Every command to this toy robot goes through one push button on its forehead. Datum: the board's front face, z = 0, on the button's axis.

- Switch: body 6 x 6 mm, 3.5 mm high, plunger tip at z = 5, works at 1.6 N over 0.25 mm and springs back.
- The head guides the button in a sleeve from z = 0.6 to 8. Its bore is 11.75 mm at z = 8 and widens by 1° a side toward the board, to 12.0 mm. Two slots through its wall, at the left and right, are 2.2 mm wide, open toward the board and end at z = 2.1.
- Ahead of z = 8, the hole through the face is 10.8 mm across.
- The visor's surface slopes back toward the top, from about 13.6 to 11.4 mm ahead of the board. The button should follow it.
- It goes in from behind, before the board.
- A child presses anywhere on it, often at the edge. It must not jam, turn, rattle or fall out.

A press at the edge tilts a short button until it jams, so this one gets a long guide. Its skirt is 6.9 mm long and widens as the sleeve does, from 11.6 mm across at the top to 11.84 mm at the rim. With 0.15 mm of play in the sleeve it can tilt by little more than a degree.

The skirt is wider than the 10.4 mm cap, and that step stops behind the face, so the button can't fall out. It leaves 0.2 mm of float, so the button never preloads the switch.

Left free, the button would rattle by that 0.2 mm, which the brief forbids. So a tube of soft open-cell foam, 4 mm inside, 8 mm outside and 10 mm long, goes in round its stem before the board is fitted. It stands on the switch's body, squeezed to 7.3 mm, and holds the button forward against the face, 0.2 mm off the plunger. When the switch works it still has 6.85 mm of room. At some 4 kPa, over the 23 mm² that lie on the switch, it pushes with about 0.1 N: far more than the button weighs, and far less than the switch's 1.6 N.

Inside, a stem 2.5 mm thick comes down from the cap to press the plunger, whose spring returns the button. The skirt is hollow, with 1.1 mm walls, and passes round the switch. With the stem on the plunger it ends 0.9 mm from the board, well over the 0.25 mm of travel.

The top is part of a sphere of 40 mm radius, set off centre to follow the visor's slope. That only matches one way round, so two ears on the rim run in the sleeve's slots and stop it turning. The ears are alike, so the builder must still mind which way the slope faces.

It is moulded in ABS, parted on the rim and gated at an ear, out of sight.

The model, in CadQuery:

```python
"""Button, on its own axis, with Y up and Z forward. Z counts from the head's middle, so the board's front face, the brief's z = 0, lies at Z = 24."""

import math
import cadquery as cq

DRAFT = 1
BUTTON_D = 10.4
BUTTON_TOP = 37.6
SKIRT_D = 11.6
SKIRT_TOP = 31.8
SKIRT_RIM = 24.9
BUTTON_EAR_W = 2
BUTTON_EAR_T = 1
BOARD_Z = 24
SWITCH_H = 5


r, skirt, switch, step = BUTTON_D / 2, SKIRT_D / 2, BOARD_Z + SWITCH_H, SKIRT_TOP - 1.2
rim = skirt + (SKIRT_TOP - SKIRT_RIM) * math.tan(math.radians(DRAFT))

# its skirt reaches down round the switch and runs in the head's sleeve; a foam tube goes in round the stem
button = (
    cq.Workplane("XZ")
    .polyline([
        (0, switch), (0, BUTTON_TOP), (r, BUTTON_TOP), (r + 0.06, SKIRT_TOP), (skirt, SKIRT_TOP),
        (rim, SKIRT_RIM), (rim - 1.1, SKIRT_RIM), (skirt - 1.1, step), (r - 1.1, step),
        (r - 1.15, BUTTON_TOP - 3), (1.35, BUTTON_TOP - 3), (1.25, switch),
    ])
    .close()
    .revolve(360, (0, 0), (0, 1))
)

# ears against turning
ears = (
    cq.Workplane("XY", origin=(0, 0, SKIRT_RIM))
    .rarray(2 * (skirt + 0.35), 1, 2, 1)
    .rect(1.9, BUTTON_EAR_W)
    .extrude(BUTTON_EAR_T)
)

# follows the visor
visor = cq.Workplane("XY", origin=(0, -6, BUTTON_TOP - 40.4)).sphere(40)

result = button.union(ears).intersect(visor)
```
